Each front wheel of a small robot vehicle is steered through one link with a ball joint at either end. The piece wanted here is the middle of that link; 240 a year.

- The joints are bought M8 male rod ends, both with right-hand threads. The stud's tip is 42 mm from the ball's centre, and its thread begins at 17 mm. A 4 mm lock nut sits on each.
- Ball centres are 205 mm apart at the nominal setting.
- Push and pull reach 1,250 N when the steering motor stalls at full lock.
- The link acts on an 80 mm lever at the wheel. Toe must be adjustable in steps of half a degree or finer, a few steps each way.
- It hangs in the open wheel bay, in spray and grit.

With 28 mm from each ball to the rod's end, the rod is 205 − 56 = 149 mm long. The studs then enter 14 mm, which is 1.75 diameters. The threads are 20 mm deep, so each stud can go 6 mm further in.

Both rod ends are right-handed, so turning the rod alone changes nothing. Toe is set by unhooking one end and giving it half turns: 0.625 mm on an 80 mm lever is 0.45°. That is slower than a left-and-right link, but only one kind of rod end is stocked.

The rod is 14 mm C45 bar, turned to length, chamfered 0.5 mm and tapped M8 at both ends. Round the thread 3 mm of wall remains, about 104 mm², so 1,250 N gives only 12 MPa. Zinc plating handles the spray.

The model, in FreeCAD:

```python
"""Tie rod. Both threads are right-handed: toe is set by half turns of the outer rod end, 0.45 degrees each."""

import FreeCAD as App
import Part
from FreeCAD import Vector

PITCH = {3: 0.5, 4: 0.7, 5: 0.8, 6: 1, 8: 1.25, 10: 1.5, 12: 1.75}


def hole(shape, d, depth, point, way):
    """A hole from a point, running along way into the shape."""
    return shape.cut(Part.makeCylinder(d / 2, depth, point, way))


def tapped(shape, d, depth, point, way):
    """A blind thread with the tap drill's run-on."""
    shape = hole(shape, d, depth, point, way)
    return hole(shape, round(d - PITCH[d] + 1e-6, 1), depth + 3 * PITCH[d], point, way)


KINGPIN_Y = 240
KNUCKLE_BALL = (80, 15)
STEERING_BALL = (70, 20)
TIE_SPAN, TIE_GAP = KINGPIN_Y - KNUCKLE_BALL[1] - STEERING_BALL[1], 28  # ball to ball; ball to the rod's end
TIE_HALF = TIE_SPAN / 2 - TIE_GAP
TIE_D, TIE_CHAMFER = 14, 0.5
TIE_THREAD = 20

# (radius, height) round the half section, with its chamfers
TIE_ROD = [
    (0, -TIE_HALF),
    (TIE_D / 2 - TIE_CHAMFER, -TIE_HALF),
    (TIE_D / 2, -TIE_HALF + TIE_CHAMFER),
    (TIE_D / 2, TIE_HALF - TIE_CHAMFER),
    (TIE_D / 2 - TIE_CHAMFER, TIE_HALF),
    (0, TIE_HALF),
]

points = [Vector(r, 0, z) for r, z in TIE_ROD]
half_section = Part.Face(Part.makePolygon(points + points[:1]))
rod = half_section.revolve(Vector(0, 0, 0), Vector(0, 0, 1), 360)
rod = tapped(rod, 8, TIE_THREAD, Vector(0, 0, TIE_HALF), Vector(0, 0, -1))
rod = tapped(rod, 8, TIE_THREAD, Vector(0, 0, -TIE_HALF), Vector(0, 0, 1))

result = rod
Part.show(result)
```
